At the foot of a camera pedestal's control console, a plate must hold everything that the crew plugs in. That is an M16 desk socket (flange 21 mm), an M9 lens socket (12 mm), two BNC sockets with 9.5 mm threads (12.5 mm, for plugs of 14.5 mm), an 8 mm push button (11 mm) and an M19 network socket (23 mm). Add an SD card slot of 26 × 4 mm and a 3 mm lamp that belongs to the BNC pair.

The plate goes in from behind the console's frame, into a rebate 178 mm wide. Measured from the middle of the frame's lower edge, the visible window is 158 mm wide and starts 8 mm up, and the next panel starts at 63 mm. M3 threads lie 84.5 mm to each side, at 22 and 52 mm. Plugs are pulled daily. We make 150 pedestals a year.

The threaded sockets and the button share one row, 31 mm up, so that cables hang side by side and none covers another's socket. The two largest, desk and network, go to the ends at 58 mm from the centre, where their flanges still clear the window's edge by 9.5 mm or more. The BNC pair sits in the middle at 19 mm pitch, which leaves 4.5 mm between 14.5 mm plugs, with its lamp just above. The lens socket and the button fill the places between, 33 mm out. The card slot lies under the row at 13 mm, where no plug tugs at it. It reaches 13 mm to each side of the centre, though, so the BNC cables, 9.5 mm out, hang in front of it and must be held aside to change a card.

The plate is 2 mm 5052 sheet, laser-cut, tumbled and painted. Metal of this thickness takes daily tugs, and the laser cuts holes of any size without tools. Each round hole for a threaded fitting is 0.2 mm over its thread. At 177 × 60.7 mm the plate drops into the rebate with a little play, and four 3.4 mm holes meet the frame's threads.

The part in CadQuery (millimetres):

```python
"""Connector plate."""

import cadquery as cq

CLEAR = {3: 3.4, 4: 4.5, 5: 5.5, 6: 6.6}
SHEET = 2
SEAM = 0.3
REBATE_W = 178
CONSOLE_SCREW_X = 84.5
STRIP_Y = (2, 63)
STRIP_SCREWS = (22, 52)
BUTTON_Y = 396
SOCKET_Y = 31
CARD_SLOT = (26, 4, 13)
SOCKETS = {"Console socket": ((-58,), SOCKET_Y, 16, 21, 9, 19), "Lens socket": ((-33,), SOCKET_Y, 9, 12, 4, 17), "Reference socket": ((-9.5, 9.5), SOCKET_Y, 9.5, 12.5, 14, 18),
           "Mode button": ((33,), SOCKET_Y, 8, 11, 3, 22), "Network socket": ((58,), SOCKET_Y, 19, 23, 8, 28), "Power button": ((0,), BUTTON_Y, 19, 22, 2, 37)}
LAMP_Y = SOCKET_Y + 9


def console_holes(rows):
    return [(side * CONSOLE_SCREW_X, y) for side in (-1, 1) for y in rows]


def console_blank(span, rows):
    blank = (
        cq.Workplane("XY")
        .moveTo(0, sum(span) / 2)
        .rect(REBATE_W - 1, span[1] - span[0] - SEAM)
        .pushPoints(console_holes(rows))
        .circle(CLEAR[3] / 2)
    )
    for xs, y, thread, *_ in SOCKETS.values():
        if span[0] < y < span[1]:
            blank = blank.pushPoints([(x, y) for x in xs]).circle(thread / 2 + 0.1)
    return blank


sheet = (
    console_blank(STRIP_Y, STRIP_SCREWS)
    .moveTo(0, CARD_SLOT[2])
    .rect(*CARD_SLOT[:2])
    .moveTo(0, LAMP_Y)
    .circle(1.55)
    .extrude(SHEET)
)

result = sheet
```
